We need a holder that ties the leg of a drone's roll-over bar to the outside of a duct ring; the bar stands on the ring itself, so the holder sees only pull and side load, about 3.5 N when the craft rests on one bar. From the duct's axis and the ring's lower edge, the ring's outside grows from 94.6 mm across to 97.8 at 15.4 mm up, then bevels to 96.8 at its top, 16 mm up; it carries an upright dovetail lug from 3 to 15.4 mm, whose outer face is 3.8 mm wide at the foot and 4.8 at the top, at a radius of 49.5 mm at the foot and 50.1 at the top; toward the ring, each of its sides closes in by 0.5 mm per mm. The leg ends in an upright round peg at radius 53.6, 4.2 mm thick at its lower end and 0.6° a side wider upward, with barbs that catch under a face 1.4 mm below the ring's edge. Yearly need: 6,000, for -20 to 50 °C.

The lug is narrow at its foot, so the clip slides on from below, with 0.12 mm of play at the lug's face. A foot under the ring's edge stops it, and two lips that reach 0.7 mm inward snap over the bevelled top edge. No screw is needed.

A saddle 18.6 mm wide lies against the ring and spreads side load. Three gussets on each side, 1.1 mm thick, tie it to the tower that holds the peg. The socket follows the peg's taper, 0.15 mm larger across, and ends at the face where the barbs catch.

Polycarbonate bends enough for the lips to snap. At 6,000 a year it is injection moulded along the duct's radius, with one slide from above for both socket and dovetail. The gussets are up to 3 mm deep along that draw, so they grow thinner outward by 0.5° a side; with parallel faces they would drag in the mould. Grooves and windows core out the tower, which would otherwise be thick enough to sink. They miss its foot, so the dovetail slot runs on 3 mm below the lug with the same taper, down to the level of the ring's lower edge. If it ended at the lug's foot, a lump 3.9 mm thick would stay solid beside walls of 1.3 mm, and would sink. Under the slot a floor of about 1.2 mm is left. The corners between slot, socket and the tower's sides are still up to 2.9 mm thick, and may sink a little.

CAD program (FreeCAD, mm):

```python
"""Bar clip. +x points away from the duct's axis, which is the z axis; the ring's lower edge is at z = 40. It slides up the ring's dovetail until its foot meets the ring and its lips snap over the ring's edge."""

import math
import FreeCAD as App
import Part
from FreeCAD import Vector

DUCT_TOP, DUCT_EDGE, DUCT_LOW = 56, 55.4, 40
DUCT_R = 48.9
DUCT_LOW_R = 47.3
LINER_LOW_R = 46
LEG_R = 53.6
CLIP_HALF = 9.3
SOCKET_LOW = 38.6
DOVETAIL_PLAY = 0.12
CLIP_BARB = 0.7
PEG = 4.2
PEG_DRAFT = 0.6


def lean(height, degrees):
    return abs(height) * math.tan(math.radians(degrees))


def turned(profile, start, arc):
    """An (r, z) outline revolved about the z axis."""
    body = face(profile).revolve(Vector(0, 0, 0), Vector(0, 0, 1), arc)
    return body.rotated(Vector(0, 0, 0), Vector(0, 0, 1), start)


def face(outline):
    """An (x, z) polygon; a third number at a corner blends it over that distance."""
    def toward(p, q):
        corner = Vector(p[0], 0, p[1])
        if len(p) < 3:
            return corner
        return corner + (Vector(q[0], 0, q[1]) - corner).normalize() * p[2]
    edges = []
    for before, p, after in zip([outline[-1], *outline], outline, [*outline[1:], outline[0]]):
        if len(p) > 2:
            blend = Part.BezierCurve()
            blend.setPoles([toward(p, before), Vector(p[0], 0, p[1]), toward(p, after)])
            edges.append(blend.toShape())
        edges.append(Part.LineSegment(toward(p, after), toward(after, p)).toShape())
    return Part.Face(Part.Wire(edges))


def polygon(points):
    return Part.makePolygon([*points, points[0]])


def prism(outline, z0, z1):
    """An (x, y) outline extruded from z0 to z1."""
    return Part.Face(polygon([Vector(x, y, z0) for x, y in outline])).extrude(Vector(0, 0, z1 - z0))


def across(outline, half):
    """An (x, z) outline extruded to both sides."""
    return face(outline).extrude(Vector(0, 2 * half, 0)).translated(Vector(0, -half, 0))


def along(y0, y1, z0, z1, x0, x1, draft):
    """A rectangle drawn at x0 and extruded to x1, narrowing by the draft."""
    def section(x, by):
        return polygon([Vector(x, y0 + by, z0 + by), Vector(x, y1 - by, z0 + by),
                        Vector(x, y1 - by, z1 - by), Vector(x, y0 + by, z1 - by)])
    return Part.makeLoft([section(x0, 0), section(x1, lean(x1 - x0, draft))], True, True)


def pair(shape):
    """A feature of the left side, and its mirror image."""
    return [shape, shape.mirror(Vector(0, 0, 0), Vector(0, 1, 0))]


def dovetail(play=0.0, top=DUCT_EDGE, foot=DUCT_LOW + 3):
    """The lug on a ring that carries a bar clip."""
    def cut(z):
        down = DUCT_EDGE - z
        root, out, half = DUCT_R - 0.7 - 0.1 * down, DUCT_R + 1.2 - 0.05 * down + play, 2.4 - 0.04 * down + 1.5 * play
        neck = half - 0.5 * (out - root)
        return polygon([Vector(root, -neck, z), Vector(out, -half, z), Vector(out, half, z), Vector(root, neck, z)])
    return Part.makeLoft([cut(foot), cut(top)], True, True)


def peg_socket(top=60):
    z0, r = SOCKET_LOW - 1, (PEG + 0.13) / 2
    return Part.makeCone(r, r + lean(top - z0, PEG_DRAFT), top - z0, Vector(LEG_R, 0, z0))


low, tip, half, top = DUCT_LOW_R + 0.08, LEG_R + 6.6, 3.9, DUCT_R + 0.08

ring = turned([(LINER_LOW_R - 0.4, DUCT_LOW - 0.07), (low, DUCT_LOW - 0.02), (top, DUCT_EDGE), (DUCT_R + 1.4, DUCT_EDGE), (low + 1.3, DUCT_LOW - 1.2), (LINER_LOW_R - 0.4, DUCT_LOW - 1.1)], start=-20, arc=40)
back = [(top - 0.1, DUCT_TOP + 1.1), (DUCT_R + 1.1, DUCT_TOP + 1.1), (DUCT_R + 1.4, DUCT_EDGE), (top, DUCT_EDGE)]
barb = [back[0], back[-1], (top - CLIP_BARB, DUCT_TOP + 0.05), (top - CLIP_BARB, DUCT_TOP + 0.3)]
lips = [turned(back, start=5, arc=15), turned(back, start=-20, arc=15),
        turned(barb, start=7.5, arc=12.5), turned(barb, start=-20, arc=12.5)]
clip = ring.multiFuse(lips).removeSplitter()
clip = clip.common(Part.makeBox(20, 2 * CLIP_HALF, 30, Vector(40, -CLIP_HALF, 30)))

side = [(low + 0.7, DUCT_LOW), (low + 1, DUCT_LOW - 1), (LEG_R - 3.4, SOCKET_LOW), (LEG_R + 3.2, SOCKET_LOW + 0.1), (LEG_R + 4.6, SOCKET_LOW + 2, 1), (tip, 52.6, 1.5),
        (LEG_R + 3.6, DUCT_EDGE - 0.15), (DUCT_R + 0.7, DUCT_EDGE)]
tower = across(side, 5).common(prism([(46, -half - 0.2), (62, 0.7 - half), (62, half - 0.7), (46, half + 0.2)], 30, 60))
clip = clip.fuse(tower).removeSplitter()

gussets = []
for z in (43, 47.3, 51.6):
    root = low + 0.1 * (z - DUCT_LOW)
    gusset = prism([(root + 0.6, 3), (root + 5, 3), (root + 0.4, CLIP_HALF - 1), (root - 0.2, CLIP_HALF - 1)], z - 1, z + 1)
    gussets += pair(gusset.common(along(2, CLIP_HALF, z - 0.55, z + 0.55, root - 0.3, root + 6, 0.5)))   # thinner outward, to leave the mould
clip = clip.multiFuse(gussets).removeSplitter()

grooves = pair(along(0.7, 1.8, 36, 57, LEG_R + 3.3, tip + 1, -1.5))
clip = clip.cut(grooves)
windows = [window for z in (44, 49.5) for window in pair(along(0.7, 1.8, z, z + 2.6, LEG_R + 3.4, LEG_R, 1))]
clip = clip.cut(windows)
# the slot runs on below the lug, to core out the tower's foot
clip = clip.cut([peg_socket(), dovetail(DOVETAIL_PLAY, DUCT_TOP, DUCT_LOW)])

result = clip.removeSplitter()
Part.show(result)
```
